In a solar toy, a gear must take the drive from the motor round a right angle and pass it on. It runs without grease, at up to 670 rpm and 0.35 mN m. Levels are in mm along its fixed 2 mm steel shaft, from the face of the boss behind it.

- Motor pinion: 6 teeth, module 0.4, shift 0.3, 3.4 over the tips and 1.65 across the roots. Its axis crosses the shaft squarely at level 3.2; its teeth lie 5.1 to 7.9 from the shaft.
- The gear must turn once for six turns of the motor.
- Driven wheel: 37 teeth, module 0.4, shift −0.78, on a parallel shaft 9.2 away, at levels 3.3 to 4.5. It must turn about 4.1 times slower.
- The boss is 4.7 across. The next gear on the shaft begins at level 5.74 and turns at another speed.
- Free radius around the shaft: 7.8.

One per toy, 100,000 a year.

Two ratios set the teeth: 36 on the face for six to one, and 9 on the pinion for 37/9. Both sit on one acetal moulding, which runs dry on steel with a 2.06 mm bore.

The face teeth stand 0.9 mm high on a 15.2 × 1.2 mm disc, at radii from 6.85 to 7.55, within reach of the motor's pinion. The gear is 5.6 mm long, which leaves 0.14 mm between boss and next gear. Even pushed fully forward, the face teeth stay clear of the pinion's roots.

A 9-tooth pinion would be undercut without a profile shift of about 0.47; I use 0.6. It ends in a plain nose, 0.4 mm long, so the next gear rubs on a smooth ring and not on tooth ends. The gate sits in a dimple 4.6 mm from the axis, outside the boss, where its pip touches nothing.

The model, in CadQuery:

```python
"""Crown gear. Face teeth for the motor's pinion, round a pinion of its own."""

import cadquery as cq
from math import acos, cos, degrees, pi, radians, sin, tan


def polar(centre, radius, angle):
    return centre[0] + radius * cos(radians(angle)), centre[1] + radius * sin(radians(angle))


LEAD_IN = 0.2
SHAFT_D = 2
GEAR_BORE = SHAFT_D + 0.06
PRESSURE_ANGLE = 20
INNER_PINION = (0.4, 9, 0.6, 4.8, 2.95)
THRUST_NOSE = 0.4  # the plain end of a pinion, on which its neighbour runs
GATE_R, DIMPLE_D, DIMPLE_DEPTH = 4.6, 1.5, 0.3  # a gate lies sunk in the web, clear of all running faces
CROWN_TEETH, CROWN_D, CROWN_DISC, CROWN_TOOTH_HEIGHT, CROWN_LENGTH = 36, 15.2, 1.2, 0.9, 5.6
CROWN_TOOTH = [(6.85, 0.58, 0.16), (7.55, 1.06, 0.18)]  # radius, width at the root and at the tip


def gear_outline(module, teeth, shift, tip_d, root_d):
    """Teeth that are involute up to their tips, with rounded roots; the first one lies on +x."""
    alpha = radians(PRESSURE_ANGLE)
    base = module * teeth / 2 * cos(alpha)

    def flank(radius, centre, side):
        roll = acos(min(base / radius, 1))
        half = (pi / 2 + 2 * shift * tan(alpha)) / teeth + tan(alpha) - alpha - tan(roll) + roll
        return polar((0, 0), radius, centre + side * degrees(half))

    foot, top, pitch = root_d / 2 + module / 5, tip_d / 2, 360 / teeth
    low = max(base, foot)
    radii = [low + (top - low) * (k / 4) ** 1.5 for k in range(5)]
    outline = cq.Workplane("XY").moveTo(*flank(foot, 0, -1))
    for centre in (k * pitch for k in range(teeth)):
        rising = [flank(radius, centre, -1) for radius in radii]
        falling = [flank(radius, centre, 1) for radius in reversed(radii)]
        if low > foot:
            outline = outline.lineTo(*rising[0])
        outline = (
            outline.threePointArc(rising[1], rising[2])
            .threePointArc(rising[3], rising[4])
            .threePointArc(polar((0, 0), top, centre), falling[0])
            .threePointArc(falling[1], falling[2])
            .threePointArc(falling[3], falling[4])
        )
        if low > foot:
            outline = outline.lineTo(*flank(foot, centre, 1))
        outline = outline.threePointArc(
            polar((0, 0), root_d / 2, centre + pitch / 2), flank(foot, centre + pitch, -1)
        )
    return outline.close()


def bore(diameter, length, lead=LEAD_IN):
    """A hole along z from z = 0, with a lead-in at its start."""
    radius = diameter / 2
    return (
        cq.Workplane("XZ")
        .polyline([(0, 0), (radius + lead, 0), (radius, lead), (radius, length), (0, length)])
        .close()
        .revolve(360, (0, 0), (0, 1))
    )


def gate_dimple():
    """A hollow in the face z = 0, which keeps the gate's pip below that face."""
    return cq.Workplane(obj=cq.Solid.makeCone(DIMPLE_D / 2, DIMPLE_D / 2 - DIMPLE_DEPTH, DIMPLE_DEPTH))


def with_pinion(wheel, length):
    """A loose gear: a wheel whose back lies on z = 0, and a pinion that ends in a plain nose."""
    nose = cq.Workplane("XY").circle((INNER_PINION[4] - LEAD_IN / 4) / 2).extrude(length)
    return (
        wheel.union(gear_outline(*INNER_PINION).extrude(length - THRUST_NOSE))
        .union(nose)
        .cut(bore(GEAR_BORE, length, lead=LEAD_IN / 2))
        .cut(gate_dimple().translate((GATE_R, 0, 0)))
    )


top = CROWN_DISC + CROWN_TOOTH_HEIGHT
sections = [
    cq.Workplane("YZ", origin=(radius, 0, 0))
    .polyline([(-root / 2, CROWN_DISC), (root / 2, CROWN_DISC), (tip / 2, top), (-tip / 2, top)])
    .close()
    .val()
    for radius, root, tip in CROWN_TOOTH
]
tooth = cq.Solid.makeLoft(sections)
teeth = cq.Workplane("XY").polarArray(0, 0, 360, CROWN_TEETH).eachpoint(lambda loc: tooth.moved(loc))
wheel = cq.Workplane("XY").circle(CROWN_D / 2).extrude(CROWN_DISC).union(teeth)

result = with_pinion(wheel, CROWN_LENGTH)
```
